All lines from the ground hang on a climbing robot at one place beside its frame. They must not pull on the connections inside.

Datum: the upper of two M5 threads in the frame's wall-side face; x away from the frame's middle, y up the wall.
- The second thread is at (0, −16). The frame, 16 mm thick, ends at x = 8. Above, an arm's edge slopes down through (48, 11) and (80, −7).
- Five glands stand on the same side as the frame: two M16 (cap 21.2 mm), two M12 (16.7 mm), one M20 (26.5 mm). Each needs room for a spanner.
- Together the lines pull down with 60 N.
- Permanent spray.
- Two a year, with no special tools to fit it.

A flat plate under the frame's edge is enough, since 60 N is a small load. I cut it from 4.76 mm sheet in 5052-H32, which stands the wet well, and anodise it. It measures 88 x 92 mm with corners of radius 6 mm.

The glands screw straight into tapped holes, so nobody has to hold a locknut behind the plate. At 4.76 mm an M16 x 1.5 thread has three turns, enough for a gland.

The holes are staggered in two columns, at least 30 mm apart, so 13 mm or more stays free round every cap, toward the frame and the arm as well. A spanner needs that: the jaw of an open one reaches up to about 13 mm past the cap. A plate only 77 mm high would bring the holes as close as 25 mm, and leave about 4 mm between the caps and beside the frame. The glands are screwed in and tightened one after another, from the frame's side outward, so that the spanner's handle has room to swing too. The upper outer corner tucks under the arm, which steadies the plate.

The pull acts on average 44 mm beside the screws: 2.6 N m, or some 165 N on each of two screws 16 mm apart. Two M5 screws hold that with ease.

The part in FreeCAD (millimetres):

```python
"""Tether plate."""

import FreeCAD as App
import Part
from FreeCAD import Vector

CLEAR = {3: 3.4, 4: 4.5, 5: 5.5, 6: 6.6, 22: 22.3}  # clearance holes by thread, ISO 273 but for the last; this plate uses M5
POCKET_R = 6
TETHER_T, TETHER_FROM, TETHER_TO, TETHER_SCREWS = 4.76, (66, -204), (154, -112), [(74, -122), (74, -138)]
GLANDS = {"plus": (106, -130, 16), "minus": (136, -147, 16), "signal": (104, -162, 12), "air": (104, -192, 12), "water": (138, -184, 20)}  # 13 mm stays free round every cap, for an open spanner


def make_tether_plate():
    """Its glands grip the lines from the ground.
    The origin is the frame's middle, so the brief's datum, the upper screw, is at (74, -122); the face at z = 4.76 lies against the frame."""
    plate = Part.makeBox(TETHER_TO[0] - TETHER_FROM[0], TETHER_TO[1] - TETHER_FROM[1], TETHER_T, Vector(*TETHER_FROM, 0))
    plate = plate.makeFillet(POCKET_R, [e for e in plate.Edges if e.BoundBox.ZLength > TETHER_T / 2])
    holes = [Part.makeCylinder(CLEAR[5] / 2, TETHER_T, Vector(x, y, 0)) for x, y in TETHER_SCREWS]
    for x, y, d in GLANDS.values():
        holes.append(Part.makeCylinder(d / 2, TETHER_T, Vector(x, y, 0)))
    return plate.cut(holes)


result = make_tether_plate()
Part.show(result)
```
